All lines of a robot rise through the middle of its first joint, which is full of grease. Design the fixed tube that separates the two.

Heights count from its seat in the iron base.

- Base: 55 mm bore, 20 mm deep below the seat; round recess above it, 84 mm wide and 8 mm deep, closed on top by the reducer.
- Reducer and gear: 58 mm bore at the narrowest, from +8 to +116 mm; the gear turns at about 1,100 rpm.
- Turret: lip seal for a 55 mm shaft, from +118 to +126 mm, turning at up to 35 rpm; open from there up.
- Lines: a bundle of about 25 mm, guarded at both ends by push-in nylon bushes for a 48 mm bore.

Grease may not leak down past the seat either. The tube must come out upward once the reducer is off. Yearly quantity: 3,000.

The bushes fix the bore at 48 mm and the seal fixes the outside at 55 mm, so the wall is 3.5 mm. That is plenty for a tube that carries only grease and cable friction. Steel C45 as turned is no track for the lip: it has only about 200 HB, and the spiral marks of turning can pump grease past the seal. So I turn the pipe from tube, induction-harden the outside of its top 15 mm to at least 45 HRC, plunge-grind that track to Ra 0.2 to 0.8 µm, and blacken the pipe.

The pipe is 138 mm long, from -10 to +128 mm, so it passes the seal by 2 mm. In the 58 mm bores it keeps 1.5 mm of air all round.

The top edge has a chamfer of only 0.4 mm, so it is 54.2 mm across, where a lip for 55 mm wants a taper that starts at about 51 mm. Bare, that edge can fold the lip as the turret comes down. A taper on the pipe itself would not do: the upper bush's collar, 53 mm across, stands above it and meets the lip first. So the turret always goes on over a greased steel sleeve, slipped on the pipe's end and then drawn out through the turret's open top. The sleeve has a wall of 0.3 mm and reaches 12 mm down the pipe, 2 mm past the seal; above the bush it tapers to 51 mm outside.

A flange, 80 mm across and 3 mm thick, lies in the base's recess under four M4 screws. Their heads end at +7 mm, 1 mm below the reducer. Screws let the pipe come out again, which a press fit would make hard.

Below the flange a 10 mm spigot centres it in the base. An O-ring in a groove 1.6 mm deep stops the grease there, and leaves 1.9 mm of wall.

The part in build123d (millimetres):

```python
"""Cable pipe, upright: z = 0 is the lower end of its spigot, so the seat lies at z = 10. PIPE_SEAT is the seat's height in the base."""

import math
from collections import namedtuple
from build123d import *

O = (0, 0)
LEAD_IN = 0.5


def spot(way, level, at=O):
    """The point at a level along an axis; at holds the other two coordinates, in the order x, y, z."""
    point = list(at[:2])
    point.insert("XYZ".index(way[-1]), level)
    return Vector(*point)


def polar(radius, angle, centre=O):
    return centre[0] + radius * math.cos(math.radians(angle)), centre[1] + radius * math.sin(math.radians(angle))


def bolt_circle(diameter, count, start=0, centre=O):
    return [polar(diameter / 2, start + 360 * k / count, centre) for k in range(count)]


def belt(axis, level, circles, inset=0):
    """The face inside a band laid anticlockwise round circles (a, b, radius); a negative radius is a hollow."""
    circles = [(a, b, r - inset) for a, b, r in circles]
    pairs = list(zip(circles, circles[1:] + circles[:1]))
    normals = [math.degrees(math.atan2(q[1] - p[1], q[0] - p[0]) - math.acos((p[2] - q[2]) / math.dist(p[:2], q[:2]))) for p, q in pairs]
    edges = []
    for k, (p, q) in enumerate(pairs):
        sweep = (normals[k] - normals[k - 1]) % 360 - 360 * (p[2] < 0)
        arc = [spot(axis, level, polar(p[2], normals[k - 1] + sweep * f, p)) for f in (0, 0.5, 1)]
        edges += [Edge.make_three_point_arc(*arc), Edge.make_line(arc[2], spot(axis, level, polar(q[2], normals[k], q)))]
    return Face(Wire(edges))


def slab(axis, shape, low, high, inset=0):
    """A straight extrusion of a belt of circles, or of a sharp polygon."""
    face = belt(axis, low, shape, inset) if len(shape[0]) == 3 else Face(Wire.make_polygon([spot(axis, low, p) for p in shape]))
    return Solid.extrude(face, spot(axis, high - low))


def turned(axis, profile, at=O):
    """A closed profile of (diameter, level), revolved."""
    points = [spot(axis, level, (at[0] + d / 2, at[1])) for d, level in profile]
    return Solid.revolve(Face(Wire.make_polygon(points)), 360, Axis(spot(axis, 0, at), spot(axis, 1)))


Drilled = namedtuple("Drilled", "way top floor d points kind thread", defaults=("through", 0))  # kind: through, flat, sunk, reamed, tapped; thread: its length if blind
Bored = namedtuple("Bored", "way top floor d at fit", defaults=(O, False))
Milled = namedtuple("Milled", "way top floor outline")
Screws = namedtuple("Screws", "standard d length way seat points")
TAP_DRILL = {3: 2.5, 4: 3.3, 5: 4.2, 6: 5, 8: 6.8, 10: 8.5, 12: 10.2, 16: 14}
CLEARANCE = {3: 3.4, 4: 4.5, 5: 5.5, 6: 6.6, 8: 9, 10: 11, 12: 13.5, 16: 18}
CAP = "ISO4762"
DRILL_POINT = 0.18  # a 140 degree point, in diameters


def sign(way):
    return 1 if way[0] == "+" else -1


def cutters(features):
    """The solids that the features take away."""
    solids = []
    for f in features:
        out = sign(f.way)
        if isinstance(f, Milled):
            solids.append(slab(f.way, f.outline, f.floor, f.top))
            continue
        mouth = [(f.d + 2 * LEAD_IN, f.top), (f.d, f.top - out * LEAD_IN)]
        if isinstance(f, Bored):
            solids.append(turned(f.way, [(0, f.top), *(mouth if f.fit else [(f.d, f.top)]), (f.d, f.floor), (0, f.floor)], f.at))
            continue
        side = [(f.d, f.top), (f.d, f.floor), (0, f.floor)]
        if f.thread:
            core, end = TAP_DRILL[f.d] if f.kind == "tapped" else f.d - 0.2, f.top - out * f.thread
            side = [(f.d, f.top), (f.d, end), (core, end), (core, f.floor), (0, f.floor - out * core * DRILL_POINT)]
        if f.kind == "sunk":
            side[:1] = [(2 * f.d, f.top), (f.d, f.top - out * f.d / 2)]
        solids += [turned(f.way, [(0, f.top), *side], at) for at in f.points]
    return solids


Round = namedtuple("Round", "outside inside grooves", defaults=((), ()))
EDGE_BREAK = 0.4


def stepped(steps, inside=False):
    """The (diameter, z) outline of a row of steps, with a lead-in on each outer corner."""
    points, away = [], 1 if inside else -1
    for k, (d, end) in enumerate(steps):
        start = steps[k - 1][1] if k else 0
        free = [not 0 <= n < len(steps) or away * (steps[n][0] - d) > 3 * EDGE_BREAK for n in (k - 1, k + 1)]
        points += [(d + away * 2 * EDGE_BREAK, start), (d, start + EDGE_BREAK)] if free[0] else [(d, start)]
        points += [(d, end - EDGE_BREAK), (d + away * 2 * EDGE_BREAK, end)] if free[1] else [(d, end)]
    return points


def flank(module, count, thinning, steps):
    """(radius, half angle of the tooth) from root to tip of a 20 degree involute."""
    pitch = module * count / 2
    base, root, tip = pitch * math.cos(math.radians(20)), pitch - 1.25 * module, pitch + module - 0.02
    involute = lambda r: math.tan(math.acos(base / r)) - math.acos(base / r)
    half = lambda r: math.degrees((math.pi * module / 2 - thinning) / (2 * pitch) + involute(pitch) - involute(max(r, base)))
    low = max(base, root)
    return [(r, half(r)) for r in [root] * (root < base) + [low + (tip - low) * k / (steps - 1) for k in range(steps)]]


def gear_outline(teeth):
    side, edges, step = flank(teeth.module, teeth.count, teeth.thinning, 3), [], 360 / teeth.count
    for k in range(teeth.count):
        up, down = ([Vector(*polar(r, k * step + hand * a)) for r, a in side] for hand in (-1, 1))
        for points in (up, down):
            edges += [Edge.make_three_point_arc(*points[-3:])] + [Edge.make_line(*points[:2])] * (len(points) > 3)
        edges += [Edge.make_line(up[-1], down[-1]), Edge.make_line(down[0], polar(side[0][0], (k + 1) * step - side[0][1]))]
    return Wire(edges)


PILOT_PLAY = 0.04
O_RING_GROOVE = (1.6, 2.6)


def o_ring_groove(bore, middle):
    return bore - 2 * O_RING_GROOVE[0], middle - O_RING_GROOVE[1] / 2, middle + O_RING_GROOVE[1] / 2


PIPE_SEAT = 212
PIPE_SCREWS = Screws(CAP, 4, 10, "+Z", PIPE_SEAT + 3, bolt_circle(70, 4, 45))
PIPE_O_RING = 5
PIPE_BORE, PIPE_LENGTH = 48, 138
# The top 15 are induction-hardened to at least 45 HRC and plunge-ground to Ra 0.2 to 0.8 for the turret's seal, which goes on over a fitting sleeve; the pipe is blackened.
CABLE_PIPE = Round([(55 - PILOT_PLAY, 10), (80, 13), (55, PIPE_LENGTH)], [(PIPE_BORE, PIPE_LENGTH)], [o_ring_groove(55, PIPE_O_RING)])
CABLE_PIPE_CUTS = [Drilled("-Z", 10, 13, CLEARANCE[4], PIPE_SCREWS.points)]
shape = CABLE_PIPE
features = CABLE_PIPE_CUTS
teeth = None
keyway = None

length = shape.outside[-1][1]
section = stepped(shape.outside) + (stepped(shape.inside, True) or [(0, 0), (0, length)])[::-1]
with BuildPart() as piece:
    with BuildSketch(Plane.XZ):
        Polygon([(d / 2, z) for d, z in section], align=None)
        for d, start, end in shape.grooves:
            with Locations((d / 2, start)):
                Rectangle(d, end - start, align=Align.MIN, mode=Mode.SUBTRACT)
    revolve(axis=Axis.Z)
    if keyway:
        with BuildSketch():
            Rectangle(keyway[1], keyway[0], align=(Align.MIN, Align.CENTER))
        extrude(amount=length, mode=Mode.SUBTRACT)
    if features:
        add(cutters(features), mode=Mode.SUBTRACT)
    if teeth:
        gaps = Face(Wire.make_circle(teeth.module * (teeth.count / 2 + 2)), [gear_outline(teeth)])
        extrude(Pos(0, 0, teeth.start) * gaps, amount=teeth.end - teeth.start, dir=(0, 0, 1), mode=Mode.SUBTRACT, clean=False)

result = piece.part
```
